People in a raised work basket lean on this rail, which runs round one half of the basket; allow 1 kN sideways at any point. It is welded to the outer faces of 40 mm square posts. From the basket's centre, those faces lie at y = ±500 for posts centred at x = 0 and x = 540, and at x = 725 for posts centred at y = ±340. At the top, a matching rail continues round the other half from the posts at x = 0. At knee height, the other half's rail leaves the entrance open on the +y side, so one end of this rail stands free at x = 0, and the entrance's drop bar rests on it. Hands slide along it in wet gloves. The basket uses three, so 36 are made a year.

A round tube suits gloved hands and bends without joints. 33.7 × 2.6 mm in S235 has a section modulus of 1,835 mm³. The longest span, 680 mm between the end posts, sees 1,000 × 680 / 4 = 170 N·m, or 93 MPa.

The rail is a U with two bends. Its centreline lies half a tube outside the post faces, at x = 742 and y = ±517, so it touches every post along a straight length. Both ends stop at x = 0, in the middle of a post, which leaves half that post's width for the next rail's weld. Bare cuts there would have edges that catch gloves and cut hands. So the end at y = +517, which stands free at the entrance, is closed with a steel disc, 28 mm across and 3 mm thick, welded into the bore and ground flush. The tube's outer edge would still be sharp, so it is rounded to 2 mm. The top rails get the same end, which keeps all three alike; there the rounded edge gives the weld between two rails its groove. The joints between the rails, two at the top and one at knee height, are welded and ground flush before the basket is painted. The other half's knee rail also has a free end, across the entrance, and its designer is asked for the same disc and rounding.

The bends have a radius of 85 mm, about 2.5 tube diameters, which a mandrel bender makes without flattening the tube. The straights still reach past the posts next to each corner. A closed ring would need a weld in the grip too, and could not be fitted from one end.

The model, in CadQuery:

```python
"""Basket rail."""

import cadquery as cq

BASKET_HALF = (725, 500)
RAIL_D = 33.7
RAIL_WALL = 2.6
RAIL_BEND = 85
DISC_T = 3
END_ROUND = 2

a, b = (h + RAIL_D / 2 for h in BASKET_HALF)

path = (
    cq.Workplane("XY")
    .moveTo(0, -b)
    .lineTo(a - RAIL_BEND, -b)
    .tangentArcPoint((a, -b + RAIL_BEND), relative=False)
    .lineTo(a, b - RAIL_BEND)
    .tangentArcPoint((a - RAIL_BEND, b), relative=False)
    .lineTo(0, b)
)

rail = (
    cq.Workplane("YZ", origin=(0, -b, 0))
    .circle(RAIL_D / 2)
    .circle(RAIL_D / 2 - RAIL_WALL)
    .sweep(path)
)

# A disc closes the last end; it is drawn with its weld, which joins it to the wall
disc = cq.Workplane("YZ", origin=(0, b, 0)).circle((RAIL_D - RAIL_WALL) / 2).extrude(DISC_T)

result = (
    rail.union(disc)
    .faces(cq.selectors.NearestToPointSelector((0, b, 0)))
    .edges()
    .fillet(END_ROUND)
)
```
